To change a transformer's voltage setting, the operator lifts a handle on its shaft against a spring, turns it and lets it drop. Needed: the piece on the shaft's end that holds the spring down, stops the lift, and keeps the handle from tilting.

Zero is the shaft's top end, on the shaft's axis:

- The shaft is tapped M6. The screw's head and washer need 5.5 mm of height.
- The aluminium handle's top lies at -8 at rest and may rise 8 mm. Its hub is 34 mm across.
- The handle has a round pocket, 28 mm wide, with its floor at -26 at rest.
- The spring, 22 mm outside, stands on that floor and ends at 0. It pushes with 20 N at rest and 34 N when lifted.
- A guard over it leaves a 40 mm opening and a roof at +12.
- Outdoors, under a slotted guard; 300 a year.

I make it a flanged sleeve, turned from stainless bar in one chucking and then parted off. It gets wet and slides on the handle, and stainless needs no coating that could wear off.

The flange is 34 mm across, like the hub that strikes it, and 3 mm thick. With screw and washer it reaches 8.5 mm, below the roof at 12. Its underside lies on the shaft's end, so the lift stops at exactly 8 mm. The screw's hole is 6.6 mm.

The sleeve is 27.9 mm outside, 0.1 mm less than the pocket, and this close fit steadies the handle's top. It is 17 mm long. At rest 9 mm of it stand in the pocket; with the handle raised, its end stays 1 mm off the pocket's floor. Its 23 mm bore holds the spring with 1 mm of play.

The model, in OpenSCAD:

```openscad
// Handle cap. Ends the handle's lift; its sleeve holds the spring, and slides in the handle's pocket.

$fn = 96;

HANDLE_HUB_R = 17;
HANDLE_POCKET_D = 28;
HANDLE_CAP_T = 3;
SLEEVE_D = HANDLE_POCKET_D - 0.1;  // the cap's sleeve guides the handle's top
SLEEVE_BORE = 23;
SLEEVE_L = 17;
HANDLE_CAP_HOLE = 6.6;

EDGE = 0.5;  // chamfer

hole = HANDLE_CAP_HOLE / 2;
bore = SLEEVE_BORE / 2;
sleeve = SLEEVE_D / 2;

// The (r, z) outline of a round piece.
module half_section() {
    polygon([
        [hole, 0],
        [bore, 0],
        [bore, -SLEEVE_L],
        [sleeve - EDGE, -SLEEVE_L],
        [sleeve, -SLEEVE_L + EDGE],
        [sleeve, 0],
        [HANDLE_HUB_R, 0],
        [HANDLE_HUB_R, HANDLE_CAP_T],
        [hole, HANDLE_CAP_T]
    ]);
}

rotate_extrude() half_section();
```
